- Holds a bundle of wires, about Ø10 mm, at two places inside a robot joint: where it leaves a central tube, and where it heads for the side port.
- Datum: the joint's axis is x = y = 0, the tops of two posts are z = 0, and the port lies toward −x.
- The posts stand at (−26.5, ±33.9). They are hexagons, 5.5 mm across flats, with M3 threads. Two more posts with M3 studs go on top.
- First tie: bundle upright on the axis, about 9 mm above the posts.
- Second tie: bundle lying along x at (−32, 18), its middle 6 mm above the posts.
- The wires twist as the joint turns. Slack loops keep their pull on the first tie under 5 N.
- Dry and closed in; 1,500 a year.

Two posts and two tie points in different directions can be joined by one flat blank with one bend. I cut it by laser from 1 mm stainless 304, which needs no coating.

A 7 mm wide bar spans the posts, with Ø3.4 holes that the upper posts' studs clamp through. A tongue runs to the axis and turns up 13 mm. Its face stands 5 mm off the axis, half the bundle, so the wires stay centred over the tube. The bend is 1 mm inside.

The second tie has a finger that sticks out 6 mm toward the port at y = 18. Both the tab and the finger narrow to 4 mm behind a 7 mm head, so a tie cannot slip off.

The ties and the twisting wires bear on the laser-cut edges, and could chafe through on sharp ones. So I have the blank tumbled before it is bent, until its edges are rounded by about 0.2 mm. The model leaves this rounding out.

A pull of 5 N on the axis bends the tongue's root, 23 mm away: 115 N mm / 1.17 mm³ = 99 MPa, which 304 bears without yielding.

CAD program (CadQuery, mm):

```python
"""Large cable bracket."""

import math
import cadquery as cq

CLEAR = {2: 2.4, 2.5: 2.9, 3: 3.4, 4: 4.5, 5: 5.5, 6: 6.6, 8: 9}
POST_ANGLES = (52, -52, 112, -112)
BRACKET_T, BRACKET_W, TAB_H, TAB_WAIST, TAB_NOTCH, TAB_HEAD = 1, 7, 13, 4, 4, 2

post_pcd, notch, tab_x = 86, 28, 5
finger_y = notch / 2 + 4

# The blank is tumbled before it is bent, until its edges are rounded by about 0.2 mm, which is not drawn
eye_angle = math.radians(180 - POST_ANGLES[0])
eye_x, eye_y = post_pcd / 2 * math.cos(eye_angle), post_pcd / 2 * math.sin(eye_angle)
t = BRACKET_T

side = (
    cq.Workplane("XZ")
    .moveTo(eye_x, 0)
    .lineTo(-tab_x - 2 * t, 0)
    .tangentArcPoint((-tab_x, 2 * t), relative=False)
    .lineTo(-tab_x, TAB_H)
    .lineTo(-tab_x - t, TAB_H)
    .lineTo(-tab_x - t, 2 * t)
    .tangentArcPoint((-tab_x - 2 * t, t), relative=False)
    .lineTo(eye_x, t)
    .close()
    .extrude(BRACKET_W / 2, both=True)
)

bar = (
    cq.Workplane("XY")
    .center(eye_x, 0)
    .slot2D(2 * eye_y + BRACKET_W, BRACKET_W, 90)
    .pushPoints([(0, eye_y), (0, -eye_y)])
    .circle(CLEAR[3] / 2)
    .extrude(t)
)

finger_x = eye_x - BRACKET_W / 2 - TAB_NOTCH
waist = (
    cq.Workplane("XY")
    .center(finger_x + TAB_NOTCH / 2, finger_y)
    .rect(TAB_NOTCH, TAB_WAIST)
    .extrude(t)
)
head = (
    cq.Workplane("XY")
    .center(finger_x - TAB_HEAD / 2, finger_y)
    .rect(TAB_HEAD, BRACKET_W)
    .extrude(t)
)

notches = (
    cq.Workplane("XY", origin=(-tab_x, 0, TAB_H - TAB_HEAD - TAB_NOTCH / 2))
    .pushPoints([(0, BRACKET_W / 2), (0, -BRACKET_W / 2)])
    .box(3 * t, BRACKET_W - TAB_WAIST, TAB_NOTCH)
)

result = side.union(bar).union(waist).union(head).cut(notches)
```
